- Fills a socket under a wafer pod's base, so that a load port's feeler reads the pod's type. Two of four sockets are filled: 60,000 plugs a year.
- Socket, measured from its mouth: 12.0 mm across, narrowing with 0.6° of draft a side, 6 mm deep. The last 1.8 mm is a groove 12.3 mm across.
- The socket ends in a ledge round a 7 mm hole, through which a rod pushes the plug out when the code changes.
- The feeler presses on the plug's face, which must lie flush with the mouth.
- Washed in water at 60 °C, dried at 70 °C. It must not drop out in handling.

The plug has to stay in by itself, yet leave when pushed from behind. A moulded PC cup does both. Its skin is 12.1 mm across at the face and tapers like the socket, so it is squeezed by 0.05 mm all round.

Near the open end a ring 12.2 mm across springs into the groove. On the way in it passes a bore of 11.9 mm and shrinks by 0.3 mm, a strain of 2.4%. The 1.6 mm wall of the cup lets it give, where a solid plug would not. Beyond the ring the rim narrows to 11.2 mm as a lead.

The cup is 6 mm long, so its rim meets the ledge and takes the feeler's push. The closed face is 1.5 mm thick.

The model, in build123d:

```python
"""Coding plug."""

from functools import cache
from math import radians, tan
from build123d import *

DRAFT = 0.6
SLOPE = tan(radians(DRAFT))
PRESS = 0.1
CUT = Mode.SUBTRACT
PLUG_D = 12
PLUG_H = 6
RING = 0.1
RING_AT = 1.6


def polygon(points):
    """A face; a third number rounds that corner."""
    with BuildSketch() as s:
        Polygon(*[at[:2] for at in points], align=None)
        for x, y, r in (at for at in points if len(at) == 3):
            fillet(s.vertices().sort_by_distance((x, y, 0))[0], r)
    return s.face()


def turned(points):
    """A section (r, z) revolved about Z."""
    with BuildPart() as p:
        with BuildSketch(Plane.XZ):
            add(polygon(points))
        revolve(axis=Axis.Z)
    return p.part


def boss(d, z0, z1):
    """A drafted round boss or core pin from z0, d across at its free end z1."""
    return turned([(0, z0), (d / 2 + abs(z1 - z0) * SLOPE, z0), (d / 2, z1), (0, z1)])


@cache
def make_coding_plug():
    """A thin cup, whose ring springs into a groove."""
    r, ring, neck = (PLUG_D + PRESS) / 2, PLUG_D / 2 + RING, PLUG_H - RING_AT
    with BuildPart() as p:
        add(turned([(0, 0), (r, 0), (r - neck * SLOPE, neck), (ring, neck + 0.2), (ring, neck + 0.5), (r - 0.45, PLUG_H), (0, PLUG_H)]))
        add(boss(PLUG_D - 3.2, PLUG_H, 1.5), mode=CUT)
    return p.part


result = make_coding_plug()
```
